Between the trays and the left upright of a serving robot, a cover must hide the structural tube and two cables, of 4 and 5 mm, behind it. Positions are from the robot's centre plane and, for heights, from the floor along the upright, which leans back 8° from plumb. Fore and aft, the covers, bosses and nut pairs are centred on the tube. The tube is 20 mm wide and 50 mm deep, with its inner face at 207.5 mm; trays need everything inside 204 mm free. The white outer cover's edge is at 225 mm and 88 mm deep. Its screw bosses end at 223 mm, at heights 340, 620, 760 and 968 mm, behind 13 mm holes in the tube. Tray nuts with 10 mm heads stand 3.5 mm proud of the tube in level pairs 28 mm apart, at 273, 481, 706 and 829 mm. The tube has two pilot holes at 987 mm, 17.5 mm either side of its middle. The base's top skin, cut out round this cover, begins 242.5 mm above the floor, and the arch's covers at 1,022.8 mm. Food splashes are wiped off. Yearly need: 3,000.

The tray load must go into the tube and not through plastic. So the eight nut heads pass through 11.5 mm holes, and their faces lie flush with the cover at 204 mm. The cover carries only itself and can be plain ABS, 2.5 mm thick.

It is an open channel 88 mm deep, which leaves room for the cables behind the tube. The mould parts at the open side, and the flanks lean 1.5° for release.

Four screw wells run through the tube's 13 mm holes to 222.7 mm, 0.3 mm short of the outer cover's bosses. Tightening therefore clamps both covers on the tube. Ribs 12 mm either side of each well are notched to saddle the tube with 0.15 mm a side, which keeps the long cover straight.

The wells open toward the trays, 8.1 mm wide and 16.7 mm deep, and a cloth could not reach splashes inside. So each of the four is closed with a soft rubber plug for an 8 mm hole, pressed in once the screw is tight. On the plain face the plug's head, 11 mm wide and 0.8 mm thick, would stand 0.8 mm inside the 204 mm; a recess of the head's size lets it lie flush. The well is 11.3 mm wide outside where it meets the cover's wall, so the recess cuts only into the well's end, and the wall round it keeps its 2.5 mm.

Two short bosses at 987 mm screw to the tube and fix the height next to the arch seam, where an error would show most. Their screw heads stand 2.4 mm inside the 204 mm, but 158 mm above the highest tray nuts, where no tray comes.

The model, in build123d:

```python
"""Left inner cover."""

import math
from functools import cache
from build123d import *

WALL = 2.5
THICK_WALL = 3
SEAM = 0.3
DRAFT = 1
BOSS_D = 6.2
BOSS_H = 10
WELL_D, WELL_WALL, WELL_FLOOR = 7.5, 1.6, 2  # sunk screw seats
RIB_T, RIB_H = 1.4, 7
CLEAR = {3: 3.4, 4: 4.5, 5: 5.5, 6: 6.6}  # ISO 273 medium
BASE_W = 500
BASE_TOP = 245
LEAN, PORTAL_Y = 8, -29
OUTER_X, INNER_X, UPRIGHT_D = 236, 204, 88
WHITE_DEPTH = 11
INNER_R = 6
ARCH_SEAM_Z = 1022
COVER_SCREWS = [340, 620, 760, 968]
HANGER_SCREWS = [(-17.5, 987), (17.5, 987)]
SADDLE_RIB, CLAMP_GAP = 12, 0.3  # the wells stop short of the bosses, so the screws draw both covers' ribs onto the tube
PLUG_HEAD_D, PLUG_HEAD_T = 11, 0.8  # soft plugs for 8 mm holes close the wells, flush with the cover
TRAY_T = 2
MAT_T = 1.5
TRAY_LEVELS = [306, 512, 735]
SPARE_MOUNT_Z = 821  # for the accessory fourth tray
FRAME_TUBE = 12
MOUNT_PITCH, MOUNT_DROP = 28, 20
MOUNT_HOLE = 11.5
CORE_W = 20
CORE_D = 50
CORE_Z = (203, 1024)
FOOT_X = INNER_X + WALL + 1
CORE_X = FOOT_X + CORE_W / 2
PORTAL = Location((0, PORTAL_Y, 0), (-LEAN, 0, 0))
UP = (0, 0, 1)
LEFT = (1, 0, 0)
RIGHT = (-1, 0, 0)
SIDES = (1, -1)


def tan(degrees):
    return math.tan(math.radians(degrees))


def sin(degrees):
    return math.sin(math.radians(degrees))


def cos(degrees):
    return math.cos(math.radians(degrees))


def at(point, way=UP):
    """A place whose z points along way."""
    return Plane(point, x_dir=(0, 1, 0) if abs(Vector(way).X) > 0.9 else (1, 0, 0), z_dir=way).location


def spot(place, *point):
    return (place * Pos(*point)).position


def rounded(points):
    """A polygon face; a third number rounds that corner."""
    ends, edges = [], []
    for before, p, after in zip([points[-1], *points], points, [*points[1:], points[0]]):
        here, r = Vector(p[:2]), p[2] if len(p) > 2 else 0
        a, b = (Vector(before[:2]) - here).normalized(), (Vector(after[:2]) - here).normalized()
        half = a.get_angle(b) / 2
        ends.append((here + a * (r / tan(half)), here + (a + b).normalized() * (r / sin(half) - r), here + b * (r / tan(half))) if r else (here,))
    for corner, following in zip(ends, [*ends[1:], ends[0]]):
        if len(corner) > 1:
            edges.append(Edge.make_three_point_arc(*corner))
        if (following[0] - corner[-1]).length > 1e-6:
            edges.append(Edge.make_line(corner[-1], following[0]))
    face = Face(Wire(edges))
    return face if face.normal_at().Z > 0 else -face


def oblong(w, h, r, x=0, y=0):
    return rounded([(x - w / 2, y - h / 2, r), (x + w / 2, y - h / 2, r), (x + w / 2, y + h / 2, r), (x - w / 2, y + h / 2, r)])


def prism(face, start, end, plane=Plane.XY, draft=0, edge=0):
    """A sketch extruded from start to end along the plane's normal, narrowing by draft, its far edge rounded."""
    with BuildPart() as solid:
        section = plane.offset(start) * face
        extrude(section if end > start else -section, amount=abs(end - start), taper=draft)
        if edge:
            fillet(solid.faces().sort_by(Axis((0, 0, 0), plane.z_dir * (end - start)))[-1].edges(), edge)
    return solid.part


def block(x0, x1, y0, y1, z0, z1):
    return Solid.make_box(x1 - x0, y1 - y0, z1 - z0, Plane((x0, y0, z0)))


def turned(profile):
    """A half section (radius, z) revolved about z."""
    return Solid.revolve(Plane.XZ * rounded(profile), 360, Axis.Z)


def rod(d, start, end):
    return Solid.make_cylinder(d / 2, end - start, Plane.XY.offset(start))


def well(height, d=WELL_D):
    """The outside of a sunk screw seat that stands on z = 0."""
    r = d / 2 + WELL_WALL
    return turned([(0, 0), (r, 0, 0.8), (r + height * tan(DRAFT), height), (0, height)])


def well_bore(height, d=WELL_D, hole=CLEAR[3]):
    return turned([(0, 0), (hole / 2, 0), (hole / 2, WELL_FLOOR), (d / 2, WELL_FLOOR), (d / 2 + height * tan(DRAFT), height + 1), (0, height + 1)])


def rib(length, height=RIB_H):
    """A rib along x that rises from z = 0."""
    return prism(oblong(length, RIB_T, 0), -0.5, height, draft=DRAFT)


def portal_y(depth, z):
    """Where a line of the upright, depth behind its middle, passes height z."""
    return PORTAL_Y + depth / cos(LEAN) + z * tan(LEAN)


LID_Z = BASE_TOP - WALL
COVER_BOSS_X = OUTER_X - THICK_WALL - BOSS_H
COVER_WELL_X = COVER_BOSS_X - CLAMP_GAP
COVER_RIBS = [z + s * SADDLE_RIB for z in COVER_SCREWS for s in SIDES]


def mount_spots():
    """(y, z) of the tray screws in the leaning upright's frame, level by level."""
    levels = [z - MAT_T - TRAY_T - FRAME_TUBE - MOUNT_DROP for z in TRAY_LEVELS] + [SPARE_MOUNT_Z]
    return [tuple(spot(PORTAL.inverse(), 0, portal_y(0, z) + s * MOUNT_PITCH / 2, z))[1:] for z in levels for s in SIDES]


def inner_body(wall=0):
    x0, x1, half = INNER_X + wall, OUTER_X - WHITE_DEPTH - SEAM, UPRIGHT_D / 2 - wall
    lean = (x1 - x0) * tan(1.5)
    return prism(rounded([(x0, -half + lean, INNER_R - wall), (x1, -half), (x1, half), (x0, half - lean, INNER_R - wall)]), 200, ARCH_SEAM_Z + (20 if wall else 0))


@cache
def make_left_inner_cover():
    with BuildPart() as cover:
        add(inner_body())
        add(inner_body(WALL), mode=Mode.SUBTRACT)
        add(PORTAL.inverse() * block(0, BASE_W, -200, 200, 0, LID_Z), mode=Mode.SUBTRACT)
        with Locations(*[at((INNER_X + WALL, 0, z), LEFT) for z in COVER_RIBS]):
            add(rib(CORE_D + 14, 4))  # notched to saddle the tube
        with Locations(*[at((INNER_X, y, z), LEFT) for y, z in HANGER_SCREWS]):
            add(rod(BOSS_D, 0, FOOT_X - INNER_X))
            Hole(CLEAR[3] / 2, 2 * WALL)
        add(block(FOOT_X, CORE_X, -CORE_D / 2 - 0.15, CORE_D / 2 + 0.15, *CORE_Z), mode=Mode.SUBTRACT)
        with Locations(*[at((COVER_WELL_X, 0, z), RIGHT) for z in COVER_SCREWS]):
            add(well(COVER_WELL_X - INNER_X - 1))
            add(well_bore(COVER_WELL_X - INNER_X), mode=Mode.SUBTRACT)
            add(rod(PLUG_HEAD_D, COVER_WELL_X - INNER_X - PLUG_HEAD_T, COVER_WELL_X - INNER_X + 1), mode=Mode.SUBTRACT)  # recess for the plug's head
        with BuildSketch(Plane.YZ.offset(INNER_X)):
            with Locations(*mount_spots()):
                Circle(MOUNT_HOLE / 2)
        extrude(amount=WALL, mode=Mode.SUBTRACT)
    return cover.part


result = make_left_inner_cover()
```
